In each joint of a robot arm, wires rise past the edges of a metal plate and a circuit board. Between the two a brake star spins at up to 6,000 rpm, and the wires must not get near it.

- Plate edge: flat, 3 mm high and at least 29.8 mm wide. The heights below are from the plate's top.
- Board edge: in line with the plate's, at 10 to 11.6 mm.
- Star: at 1.4 to 2.4 mm, 2.5 mm or more behind the edges.
- Wires carry 48 V. They rise 2 mm left of the edges' middle, seen from the wires' side, and must be tied at about 14.5 mm, so that their twisting doesn't reach the plugs.
- Room in front of the edges is scarce: 1.5 mm at most for the part. It may reach up to 20 mm.
- No space for screws. One design for three joint sizes.
- 18,000 a year.

A flat screen across the two edges is all that is needed, so I cut it from 0.8 mm polycarbonate film on a steel-rule die. The film insulates, and its V0 grade doesn't feed a flame beside live wires.

It measures 22 × 30 mm with 1 mm corners. The lowest 3 mm are stuck to the plate's edge, and the film leans on the board's edge higher up, so the wires can't push it inward toward the star. The 30 mm width matches the narrowest plate, so one part fits all three joints.

The top stands 19 mm above the plate. At 14.5 mm, just over the board, there are two 3 mm holes, 6 mm apart. A cable tie passes through both and round the 3 mm bar between them, and holds the wires there. The holes sit 2 mm off the middle, where the wires rise.

CAD program (CadQuery, mm):

```python
"""Wire guard. Stuck to the motor plate's flat and leaning on the board's, it keeps the rising wires from the brake star; they are tied to its bar.
Drawn lying flat: x = 0 is the plate's top and -X points up; z = 0 lies on the edges and +Z points to the wires."""

import cadquery as cq

PLATE_THICK = 3
GUARD = 0.8
GUARD_WIDTH = 30
GUARD_TOP = 19
TIE_SLOT = (3, 1.5)
TIE_Z = 14.5
GUARD_BAR = (-2, 6)

guard = (
    cq.Workplane("XY", origin=((PLATE_THICK - GUARD_TOP) / 2, 0, 0))
    .box(PLATE_THICK + GUARD_TOP, GUARD_WIDTH, GUARD, centered=(True, True, False))
    .edges("|Z")
    .fillet(1)
    .faces(">Z")
    .workplane(origin=(-TIE_Z, GUARD_BAR[0], 0))
    .rarray(1, GUARD_BAR[1], 1, 2)
    .hole(TIE_SLOT[0])
)

result = guard
```
